This is the wheel body of a small two-wheel robot, without its tyre. Measure from the wheel's middle on the axle, outward positive.

The rubber tyre is 48 mm across and 16 wide. Its two beads have a 37 mm bore and lie between 5.2 and 7.2 mm either side of the middle. The hollow between them is 44 mm across.

The steel shaft comes from inboard and ends at +2.2. It is 2.98 mm in diameter from −7.3, with a flat 1.0 mm from its axis over the last 8.5 mm. Fixed screw heads on the robot reach to −8.7.

The wheel must stay on without loose fasteners. It carries 0.12 N m at stall and, in a drop, 120 N at the tread. The robot lives indoors; we need 4,000 wheels a year.

No loose fasteners means that the shaft itself must hold the wheel, so I mould it in ABS with a D-bore to push on. The bore is 3.2 mm and 9.2 mm long, from −7 to a floor at +2.2 that stops the shaft. Three ribs with crests on 2.88 mm crush against the 2.98 mm shaft and take up moulding scatter. At stall the edge of the flat sees 3 × 120 / (1.1² × 7.2) = 41 MPa, near ABS's yield, so long stalls need testing.

The barrel is 39 mm outside, which stretches the beads about 5%. A band 40.2 mm across and 10.4 wide fills the gap between them and keeps the tyre from walking off.

Five spokes, each of two 1.1 mm ribs 4 mm deep, join barrel and hub without thick lumps that would sink. Everything draws along the axle, and the mould parts on the band's middle, so it needs no slides. Barrel, boss and spoke openings have 0.75 degrees of draft; the bore is straight.

CAD program (build123d, mm):

```python
"""Rim. Origin: the middle of the wheel; +Z points away from the robot. It is pushed on until the shaft's end meets the floor of its bore."""

from math import radians, tan
from build123d import *

TRACK = 107
LEAD_IN = 0.3
SHAFT_D = 2.98
SHAFT_OUT = 15
FLAT_AT = 1
RIM_D, RIM_BORE, LIP_BORE, RIM_W, RIM_EDGE, DRAFT = 39, 36.2, 35.6, 15, 0.3, 0.75
BAND_D, BAND_W = 40.2, 10.4  # lies between the tyre's beads
SPOKES, SPOKE_SPAN, RIB_W, RIB_DEPTH, RIB_FILLET = 5, 5, 1.1, 4, 0.5
KNEE_R, DISH, SLOT_TIP_R, SLOT_TIP_W, ROOT_R, ROOT_W = 9, 1.8, 5.2, 1.1, 3.6, 2.7
CAP_D, CAP_RISE, DIMPLE_D, DIMPLE_R, DIMPLE_DEPTH = 4.4, 0.3, 1.2, 3.5, 0.6
RIM_BOSS_D, HUB_BACK, HUB_BORE, HUB_ROUND_L = 7, 7, 3.2, 1  # the D-bore for the 3 mm D-shaft
HUB_GRIP = 0.1
HUB_RIBS, HUB_CREST_W, HUB_FLANK = 3, 0.1, 0.3  # V-shaped crush ribs
HUB_CREST_D = SHAFT_D - HUB_GRIP
HUB_CORE_D, HUB_CORE_L = 1.8, 2  # cored on past the bore's floor, so that the cap doesn't sink
BOX_FACE = 40.7
SHAFT_END = BOX_FACE + SHAFT_OUT
UP = (Align.CENTER, Align.CENTER, Align.MIN)


def half_section(points):
    """The (radius, z) outline of a round piece, as a sketch to revolve about Z."""
    with BuildSketch(Plane.XZ) as sketch:
        with BuildLine():
            Polyline(*points, close=True)
        make_face()
    return sketch.sketch


def rim_barrel_points():
    slope, half, band = tan(radians(DRAFT)), RIM_W / 2, BAND_W / 2
    outside = [(RIM_D / 2 - RIM_EDGE, half), (RIM_D / 2, half - RIM_EDGE), (RIM_D / 2 + slope * (half - band), band), (BAND_D / 2 - slope * band, band)]
    return [(RIM_BORE / 2, half), *outside, (BAND_D / 2, 0), *[(r, -z) for r, z in outside[::-1]], (RIM_BORE / 2 + slope * RIM_W, -half)]


def rim_face_points():
    """The outer face from the axis to the lip: a low cap, a dish up to the spokes' knees, then flat."""
    half = RIM_W / 2
    floor = half - DISH - CAP_RISE
    return [(0, half - DISH), (CAP_D / 2 - CAP_RISE, half - DISH), (CAP_D / 2, floor), (KNEE_R, half), ((RIM_BORE + RIM_D) / 4, half)]


half, slope, far = RIM_W / 2, tan(radians(DRAFT)), RIM_D
face = rim_face_points()
inner, outer = (SPOKE_SPAN - RIB_W) / 2, (SPOKE_SPAN + RIB_W) / 2
slot = [(SLOT_TIP_R, -SLOT_TIP_W / 2), (KNEE_R + RIB_W / 4, -inner), (far, -inner), (far, inner), (KNEE_R + RIB_W / 4, inner), (SLOT_TIP_R, SLOT_TIP_W / 2)]
flank = [Vector(ROOT_R, ROOT_W / 2), Vector(KNEE_R - RIB_W / 4, outer), Vector(far, outer)]
window = flank + [Vector(p.X, -p.Y).rotate(Axis.Z, 360 / SPOKES) for p in flank[::-1]]
mouth, floor, boss_top = -HUB_BACK, SHAFT_END - TRACK / 2, half - RIB_DEPTH
bore, flat, ramp = HUB_BORE / 2, FLAT_AT - HUB_GRIP / 2, mouth + HUB_ROUND_L
crest, rib_from = HUB_CREST_D / 2, ramp + HUB_ROUND_L
with BuildPart() as rim:
    revolve(half_section(face + [(face[-1][0], half - RIB_DEPTH), (KNEE_R, half - RIB_DEPTH), (0, half - RIB_DEPTH - DISH)]), Axis.Z)
    for opening in (slot, window):
        with BuildSketch(Plane.XY.offset(half)) as openings:
            with PolarLocations(0, SPOKES):
                Polygon(*opening, align=None)
            Circle(LIP_BORE / 2, mode=Mode.INTERSECT)
            fillet(openings.vertices(), RIB_FILLET)
        extrude(amount=-half, taper=-DRAFT, mode=Mode.SUBTRACT)
    revolve(half_section(rim_barrel_points()), Axis.Z)
    revolve(half_section([(0, mouth), (RIM_BOSS_D / 2 - slope * (boss_top - mouth), mouth), (RIM_BOSS_D / 2, boss_top), (0, boss_top)]), Axis.Z)
    revolve(half_section([(0, mouth), (bore + LEAD_IN, mouth), (bore, mouth + LEAD_IN), (bore, floor), (0, floor)]), Axis.Z, mode=Mode.SUBTRACT)
    with Locations((0, 0, floor)):
        Cylinder(HUB_CORE_D / 2, HUB_CORE_L, align=UP, mode=Mode.SUBTRACT)
    with BuildSketch(Plane.XY.offset(rib_from)):  # crush ribs opposite the flat and on both sides, each with a lead-in
        with PolarLocations(crest - HUB_CREST_W / 2, HUB_RIBS, 180, 90 * HUB_RIBS):
            Rectangle(HUB_FLANK, HUB_FLANK, rotation=-45, align=(Align.MIN, Align.MIN))
    extrude(amount=floor - rib_from)
    revolve(half_section([(0, rib_from), (bore, rib_from), (crest, rib_from + HUB_ROUND_L), (crest, floor), (0, floor)]), Axis.Z, mode=Mode.SUBTRACT)
    with BuildSketch(Plane.YZ):  # the bore's flat, with a ramp that turns the shaft into line
        Polygon((bore, ramp), (bore, floor), (flat, floor), (flat, ramp + HUB_ROUND_L), align=None)
    extrude(amount=bore, both=True)
    with Locations((0, 0, half - DISH - DIMPLE_DEPTH)), PolarLocations(DIMPLE_R, SPOKES):
        Cylinder(DIMPLE_D / 2, DISH, align=UP, mode=Mode.SUBTRACT)

result = rim.part
```
